A camera head turns on an acetal post, and this part is the post's lower bearing and its end stop. Datum: pan axis as z, with z 0 lying 4.9 mm above the ear face of the motor below; front -y.

- The post's foot is 12 mm across from z -3.2 to 3. Its lug has radius 9, is 40° wide and lies at z -3.1 to -0.3. The bearing is slid on from below, past the lug, which then points to the back.
- A loose ring's finger, radius 6.4 to 11.4, 40° wide, z -3.4 to -0.4, is centred at the front. It must stop after 37.5° either way.
- The rear shell has two 4.3 mm bosses, bored for 2 mm screws, facing forward at x ±15.5, z 3.3, with ends at y 14.2.
- A taped 2.7 mm wire bundle rises at x 0, y -15.2 and must be held there.

Loads: 145 N sideways from the post, 1 N·m at the stop. Indoors, greased, 100,000 a year.

The bearing itself is easy: 145 N on 12 x 2.6 mm is 5 MPa. PA6 runs well against acetal, and moulding lets me put stop, foot and wire clip into the same piece.

The bore is 12.4 mm, which gives 0.2 mm a side. Motor and bearing can be 0.25 mm out of line, 0.15 from the motor and 0.1 from the bearing on its bosses; the shaft's own play in the motor takes up the rest. A 46° notch at the back lets the lug through during assembly. The lug then turns below the plate.

Two blocks, each 18° wide, hang from the plate at radius 9.3 and outward. The lug passes inside them and the finger does not. At 1 N·m the finger presses with 1,000 / 10.35 = 97 N on about 2.1 x 2.5 mm, or 18 MPa. A skirt round the outside, 0.15 mm clear of the finger, keeps it from bending outward.

The foot is 3 mm thick and 37.6 mm wide, with 4.5 mm seats that the bosses enter by 0.8 mm, so they place the bearing. When the post presses forward, the two screws share 145 N, or about 73 N each, but the bearing sits 2 mm below them. The foot then tips on the bosses' upper edges, 2.15 mm above the screws, and each screw carries 145 x 4.15 / (2 x 2.15) = 140 N. An 8 mm screw has at least 4 mm of full thread in its ABS boss, so that is 140 / (3.14 x 2 x 4) = 6 MPa of shear, which ABS bears.

At the front a 2.7 mm hole with a 2.4 mm mouth snaps over the bundle.

CAD program (CadQuery, mm):

```python
"""Pan bush. A plain bearing on a foot; the post's lug comes through a notch in the bore, and turns inside the skirt."""

import math

import cadquery as cq

FINE_DRAFT = 0.55
PLAY = 0.1  # a side, where mouldings locate each other
RUN = 0.3  # on the diameter of a running fit
LEAD_IN = 0.3
CLEAR_D = 2.3
BOSS_D = 4.3
SPIGOT = 0.8  # how far the shell's boss reaches into the foot that it locates
PAN_HALF = 177.5
HARNESS_D, PINCH_W = 2.7, 2.4  # the wire bundle over its tape, and the mouth of its clip
MOTOR_EAR_PITCH = 31
MOUNT_FOOT_T = 3
NECK_FOOT_D = 12
BUSH_RUN = 0.4
PAN_BUSH_R, PAN_BUSH_T = 13.1, 2.6
PAN_BUSH_FOOT_Y, PAN_BUSH_FOOT_H, CLIP_Y = 15, 6.6, -15.2
STOP_SECTOR, STOP_BLOCK = 40, 18
STOP_SLIP = PAN_HALF - (180 - STOP_SECTOR)
LUG_R, LUG_H, FINGER_R = 9, 3, 11.4


def turned(profile):
    """A profile of (radius, height), revolved about the Z axis."""
    return cq.Workplane("YZ").polyline(profile).close().revolve(360, (0, 0), (0, 1))


def sector(radius, start, end, height):
    """A slice of a disc between two angles."""
    first, middle, last = [
        (radius * math.cos(math.radians(a)), radius * math.sin(math.radians(a)))
        for a in (start, (start + end) / 2, end)
    ]
    return cq.Workplane("XY").lineTo(*first).threePointArc(middle, last).close().extrude(height)


def foot_hole(face):
    """The screw's hole in a bracket's foot, and the square-bottomed seat that the shell's boss enters."""
    floor, r = -SPIGOT, BOSS_D / 2 + PLAY
    return (
        cq.Workplane("YZ", origin=face)
        .polyline([(1, 0), (1, r + LEAD_IN), (0.15, r + LEAD_IN), (-LEAD_IN, r), (floor, r), (floor, CLEAR_D / 2),
                   (-MOUNT_FOOT_T - 0.5, CLEAR_D / 2), (-MOUNT_FOOT_T - 0.5, 0)])
        .close()
        .revolve(360, (0, 0), (1, 0))
    )


bore, gap = (NECK_FOOT_D + BUSH_RUN) / 2, STOP_SLIP + STOP_SECTOR / 2 + 0.1

# plate, with the harness clip
web = cq.Workplane("XY").box(2 * PAN_BUSH_R - 1, PAN_BUSH_FOOT_Y - 1, PAN_BUSH_T, centered=(True, False, False))
clip = (
    cq.Workplane("XY", origin=(0, CLIP_Y + 0.6, 0))
    .rect(HARNESS_D + 3.6, HARNESS_D + 3.6)
    .extrude(PAN_BUSH_T)
    .edges("|Z")
    .fillet(1)
)
harness = cq.Workplane("XY", origin=(0, CLIP_Y, 0)).circle(HARNESS_D / 2).extrude(PAN_BUSH_T)
mouth = cq.Workplane("XY", origin=(0, CLIP_Y - 2, 0)).rect(PINCH_W, 4).extrude(PAN_BUSH_T)
bush = cq.Workplane("XY").circle(PAN_BUSH_R).extrude(PAN_BUSH_T).union(web).union(clip).cut(harness).cut(mouth)

# stop blocks
lug_path = cq.Workplane("XY").circle(LUG_R + RUN).extrude(0.1 - LUG_H)
for start in (gap - 90, 270 - gap - STOP_BLOCK):
    bush = bush.union(sector(FINGER_R + 1, start, start + STOP_BLOCK, 0.1 - LUG_H).cut(lug_path))

# skirt
bush = bush.union(turned([
    (FINGER_R + RUN / 2, 0),
    (PAN_BUSH_R - 0.05, 0),
    (PAN_BUSH_R - 0.1, 0.1 - LUG_H),
    (FINGER_R + RUN / 2 + LEAD_IN, 0.1 - LUG_H),
    (FINGER_R + RUN / 2, 0.1 + LEAD_IN - LUG_H),
]))

# foot
foot = (
    cq.Workplane("XY", origin=(0, PAN_BUSH_FOOT_Y - MOUNT_FOOT_T / 2, 0))
    .rect(MOTOR_EAR_PITCH + PAN_BUSH_FOOT_H, MOUNT_FOOT_T + 0.06)
    .extrude(PAN_BUSH_FOOT_H, taper=FINE_DRAFT)
)
bush = bush.union(foot)

# bore, and the lug's notch
bush = bush.cut(turned([(0, 0), (bore, 0), (bore, PAN_BUSH_T - LEAD_IN), (bore + LEAD_IN, PAN_BUSH_T), (0, PAN_BUSH_T)]))
bush = bush.cut(sector(LUG_R + 0.25, 87 - STOP_SECTOR / 2, 93 + STOP_SECTOR / 2, PAN_BUSH_T))

for hand in (-1, 1):
    bush = bush.cut(foot_hole((hand * MOTOR_EAR_PITCH / 2, PAN_BUSH_FOOT_Y, PAN_BUSH_FOOT_H / 2)))

result = bush
```
